On top of a toy's clear dome, a part must guide a sliding stem and stop it from being pulled out. Heights are from the dome's top face, in mm.

The dome's top is flat to radius 35 and 2 thick. It has a central hole of radius 14.5 and three 6.5 holes on radius 23, equally spaced. The stem tapers by 1° a side: at rest its radius is 11.57 at +12 and 12.06 at -16. There it has a flange of radius 13.5, whose upper face must stop at -16. The stem slides down 18. A cup hangs under the dome from -2 on three 2.9 x 9.5 screws, 7.5 of each standing above -2. Its bore is 14.1 in radius at -2 and 13.97 at -16, and must be centred.

A knob's neck comes down to +15. The stem may be pulled up with 90 N; at the end of a 200 N push the cup pulls down on the screws. Annual quantity: 100,000.

One part can guide the stem, stop its flange and hold the cup, so all three stay in line. It is an ABS injection moulding with a straight pull.

The bore follows the stem's taper, with 0.25 mm of play a side at the top and 0.5 mm at the bottom, so the stem is guided high up, far from its flange. A sleeve reaches down to -16. Its end stops the flange, and its outside, 13.7 mm in radius there, centres the cup with about 0.27 mm of play.

Three 6.2 mm bosses pass through the dome's holes to -2. The screws pull the cup up against them and trap the dome. A 90 N pull gives 30 N a screw, and a 200 N push 67 N.

Outside, a cone spreads from 25.5 to 35 mm radius, to rest on the dome's flat top. A rounded bead round the stem ends at +12, 3 mm short of the knob's neck.

The model, in CadQuery:

```python
"""Collar."""

from math import radians, tan
import cadquery as cq

WALL = 2
DRAFT, LEAST_DRAFT = 1, 0.6
PLAY = 0.25
GAP = 0.1
CROWN_Z = 128.5
NECK_Z = 161.5
COLLAR_R, COLLAR_TOP_R, COLLAR_H, BEAD_R, BEAD_H = 35, 25.5, 9, 16, 3
PILOT_D = 2.3
BOSS_D = 6.2
SCREWS = 3
SCREW_R = 23
STEM_R = 11.2
SLEEVE_H = 16
FLANGE_R = 13.5
FLANGE_Z = CROWN_Z - SLEEVE_H


def lean(height, angle=DRAFT):
    return abs(height) * tan(radians(angle))


def stem_r(z):
    """The tapered stem's radius at a height above the floor, with the knob up."""
    return STEM_R + (NECK_Z - z) * tan(radians(DRAFT))


def section(*corners):
    """A polygon; a third number rounds that corner."""
    points = [corner[:2] for corner in corners]
    sketch = cq.Sketch().polygon(points + points[:1])
    for x, y, radius in (corner for corner in corners if len(corner) == 3):
        sketch.reset().vertices(cq.selectors.NearestToPointSelector((x, y, 0))).fillet(radius)
    return sketch.reset()


def revolved(*corners):
    """Revolves a half section of (radius, height) corners about z."""
    return cq.Workplane("XZ").placeSketch(section(*corners)).revolve(360, (0, 0, 0), (0, 1, 0))


def bosses(body, count, radius, root, tip, depth, start=0):
    """A circle of hanging screw bosses, with their pilot holes."""
    places = cq.Workplane("XY", origin=(0, 0, tip)).polarArray(radius, start, 360, count)
    posts = places.circle(BOSS_D / 2 - lean(root - tip, LEAST_DRAFT)).extrude(root - tip, taper=-LEAST_DRAFT)
    places = cq.Workplane("XY", origin=(0, 0, tip)).polarArray(radius, start, 360, count)
    pilots = places.circle((PILOT_D + GAP) / 2).extrude(depth, taper=LEAST_DRAFT)
    return body.union(posts).cut(pilots)


top, ceiling, sleeve_r = COLLAR_H + BEAD_H, COLLAR_H - WALL, FLANGE_R + 2 * GAP
collar = revolved(
    (stem_r(FLANGE_Z) + 2 * PLAY, -SLEEVE_H), (stem_r(CROWN_Z + top) + PLAY, top, 1), (BEAD_R - 0.5, top, 2.4), (BEAD_R, COLLAR_H),
    (COLLAR_TOP_R, COLLAR_H, 3), (COLLAR_R, 1, 1), (COLLAR_R, 0), (COLLAR_R - WALL, 0), (COLLAR_TOP_R - 0.7, ceiling, 1),
    (BEAD_R - 0.5, ceiling, 1), (BEAD_R - 1, COLLAR_H + 0.5, 0.4), (sleeve_r + lean(SLEEVE_H + COLLAR_H, LEAST_DRAFT), COLLAR_H + 0.5, 0.4),
    (sleeve_r, -SLEEVE_H))  # the throat guides the stem; the sleeve centres the cup and stops the stem's flange
collar = bosses(collar, SCREWS, SCREW_R, ceiling + 0.5, -WALL, ceiling + WALL)

result = collar
```
